In two joints of a robot arm, a servo motor drives a grease-filled reducer. This part carries the motor on the reducer's housing and keeps the grease out of the motor. Needed: 1,000 a year, two per robot.

Datum: the motor's flange face and shaft axis; depths run toward the reducer. Angles start square to one side of the motor's flange and run counter-clockwise, as seen from the reducer.

- Motor: 9.4 kg, 200 mm long, flange 130 mm square, pilot 110 mm by 3 mm high. Four M8 screws come through its flange on a 145 mm circle, at 45° to the sides.
- A 40 mm gear hub on the shaft passes through, at up to 4,000 rpm.
- Housing: face at depth 12 mm, with a 130 mm bore 14 mm deep. M8 threads, open to the grease at their far end, at 80 mm radius, at −66°, −24°, 114° and 156°; an M6 grease vent at 24°, which must stay reachable.
- Room: a recess 187 mm across.
- Peak motor torque: 28 N m.

The shaft seal decides how this is made: it must run true to the motor. The motor's 110 mm pilot bore and the 55 mm seat for a 40 × 55 × 8 lip seal are therefore turned in one chucking. The seal stops on a shoulder at 15 mm depth, and the 44 mm way beyond it clears the hub by 2 mm all round.

A spigot, 0.08 mm under the housing's 130 mm bore, centres the plate. Its groove is 1.6 mm deep for a 2 mm O-ring, which shuts the second way out for grease. The third is along the housing screws' threads, and threadlocker on these screws seals it.

The plate is C45 steel, 12 mm thick, which offers the motor's M8 screws up to 1.5 diameters of thread. The housing screws' 13 mm heads pass the motor's square flange with 1.6 mm to spare. A fifth 9 mm hole leads to the vent plug. The 184 mm rim leaves 7.5 mm of steel outside the holes.

The part in build123d (millimetres):

```python
"""Motor plate."""

import math
from collections import namedtuple
from build123d import *

Holes = namedtuple("Holes", "axis mouth end d spots kind", defaults=["through"])  # through, flat, reamed, tapped, tapped through
Servo = namedtuple("Servo", "square length pilot circle screw shaft reach flange")
Groove = namedtuple("Groove", "d start end")
PITCH = {3: 0.5, 4: 0.7, 5: 0.8, 6: 1, 8: 1.25, 10: 1.5, 12: 1.75, 16: 2}
CLEAR = {3: 3.4, 4: 4.5, 5: 5.5, 6: 6.6, 8: 9, 10: 11, 16: 18}
CENTRE = [(0, 0)]


def polar(r, angle, at=(0, 0)):
    return at[0] + r * math.cos(math.radians(angle)), at[1] + r * math.sin(math.radians(angle))


def ring(r, count, first=0, at=(0, 0)):
    return [polar(r, first + 360 * k / count, at) for k in range(count)]


def rounded(*corners):
    """The outline of a polygon whose corners (u, v, radius) are rounded."""
    circles = []
    for k, (u, v, r) in enumerate(corners):
        back, on = ((Vector(*corners[j % len(corners)][:2]) - Vector(u, v)).normalized() for j in (k - 1, k + 1))
        sine = on.cross(back).Z
        centre = Vector(u, v) + (back + on) * (r / abs(sine))
        circles.append((centre.X, centre.Y, math.copysign(r, sine)))
    return circles


FIT = 0.04  # comes off the spigot's radius
MAIN_MOTOR = Servo(130, 200, 110, 145, 8, 24, 48, 12)
PLATE_D, PLATE_T, PLATE_SPIGOT, PLATE_END = 184, 12, 130, 18
PLATE_BORES = [(MAIN_MOTOR.pilot, 5), (55, 15), (44, PLATE_END)]  # pilot, seal, way through: diameter and depth
PLATE_SCREW_R = 80
PLATE_SCREW_ANGLES = (-66, -24, 114, 156)
PLATE_HOLES = Holes("z", 0, PLATE_T, CLEAR[8], [polar(PLATE_SCREW_R, a) for a in PLATE_SCREW_ANGLES])
VENT_ANGLE = 24
PLATE_VENT = PLATE_HOLES._replace(spots=[polar(PLATE_SCREW_R, VENT_ANGLE)])
GLAND_DEPTH = 0.8  # of an O-ring's cord
PLATE_CORD = 2
PLATE_GROOVE = Groove(PLATE_SPIGOT - 2 * GLAND_DEPTH * PLATE_CORD, 13.35, 16)
PLATE_TAPS = Holes("z", 0, PLATE_T, 8, ring(MAIN_MOTOR.circle / 2, 4, 45), "tapped through")
CUT = Mode.SUBTRACT


def spot(axis, at, level):
    return Vector({"x": (level, at[0], at[1]), "y": (at[0], level, at[1]), "z": (at[0], at[1], level)}[axis])


def plane(axis, level):
    return {"x": Plane.YZ.offset(level), "y": Plane.XZ.offset(-level), "z": Plane.XY.offset(level)}[axis]


def sense(start, end):
    return 1 if end > start else -1


def tangents(outline, inset=0):
    """For each circle of an outline: the start, middle and end of its arc, and the end of the straight that follows."""
    circles = [(u, v, r - inset) for u, v, r in outline]
    pairs = list(zip(circles, circles[1:] + circles[:1]))
    normals = [math.degrees(math.atan2(b[1] - a[1], b[0] - a[0]) - math.acos((a[2] - b[2]) / math.dist(a[:2], b[:2]))) for a, b in pairs]
    runs = []
    for k, (a, b) in enumerate(pairs):
        sweep = (normals[k] - normals[k - 1]) % 360 - (360 if a[2] < 0 else 0)
        runs.append([polar(a[2], normals[k - 1] + sweep * share, a) for share in (0, 0.5, 1)] + [polar(b[2], normals[k], b)])
    return runs


def sketch(axis, level, outline, inset=0):
    with BuildSketch(plane(axis, level)) as drawn:
        if len(outline) == 1:
            with Locations(outline[0][:2]):
                Circle(outline[0][2] - inset)
        else:
            with BuildLine():
                for start, middle, end, following in tangents(outline, inset):
                    if math.dist(start, end) > 1e-6:
                        ThreePointArc(start, middle, end)
                    if math.dist(end, following) > 1e-6:
                        Line(end, following)
            make_face()
    return drawn.sketch.face()


def revolved(axis, profile, spots):
    """Revolves a profile of (radius, level) corners about each spot; a third number rounds that corner."""
    corners = [(*corner, 0)[:3] for corner in profile]
    if sum(a[0] * b[1] - a[1] * b[0] for a, b in zip(corners, corners[1:] + corners[:1])) < 0:
        corners.reverse()
    with BuildPart() as turned:
        revolve(sketch("y", 0, rounded(*corners)), Axis.Z)
    upright = {"x": Rot(0, 90, 0), "y": Rot(-90, 0, 0), "z": Rot(0, 0, 0)}[axis]
    return [Pos(spot(axis, at, 0)) * upright * turned.part.solid() for at in spots]


def turn(axis, profile, spots=CENTRE, mode=Mode.ADD):
    add(revolved(axis, profile, spots), mode=mode)


def tap_drill(d):
    return d - PITCH[d]


def pilot_hole(holes):
    """The drill's size, and how far it runs on, under a blind thread or a reamed hole."""
    return (tap_drill(holes.d), 2 * PITCH[holes.d]) if holes.kind == "tapped" else (holes.d - (0.25 if holes.d > 10 else 0.1), 1)


def drill(*patterns, mode=CUT):
    cutters = []
    for holes in patterns:
        way, r = sense(holes.mouth, holes.end), holes.d / 2
        profile = [(0, holes.mouth), (r, holes.mouth), (r, holes.end), (0, holes.end)]
        if holes.kind in ("tapped", "reamed"):
            d, extra = pilot_hole(holes)
            profile[3:] = [(d / 2, holes.end), (d / 2, holes.end + way * extra), (0, holes.end + way * (extra + 0.18 * d))]
        cutters += revolved(holes.axis, profile, holes.spots)
    add(cutters, mode=mode)


def sleeve(bore_d, d, start, end):
    return [(bore_d / 2, start), (d / 2, start), (d / 2, end), (bore_d / 2, end)]


def recess(groove, surface_d):
    turn("z", sleeve(*sorted((groove.d, surface_d)), groove.start, groove.end), mode=CUT)


def stepped(bores, lead=0.5):
    """The inner profile of bores (diameter, depth) that follow each other from z = 0, each with a lead-in."""
    starts = [0] + [depth for _, depth in bores]
    return [corner for (d, depth), start in zip(bores, starts) for corner in ((d / 2 + lead, start), (d / 2, start + lead), (d / 2, depth))]


SPIGOT_R = PLATE_SPIGOT / 2 - FIT
PLATE_OUTSIDE = [(PLATE_D / 2 - 1, 0), (PLATE_D / 2, 1), (PLATE_D / 2, PLATE_T), (SPIGOT_R, PLATE_T), (SPIGOT_R, PLATE_END - 1), (SPIGOT_R - 1, PLATE_END)]

with BuildPart() as plate:
    turn("z", PLATE_OUTSIDE + stepped(PLATE_BORES)[::-1])
    recess(PLATE_GROOVE, PLATE_SPIGOT)
    drill(PLATE_HOLES, PLATE_VENT, PLATE_TAPS)

result = plate.part
```
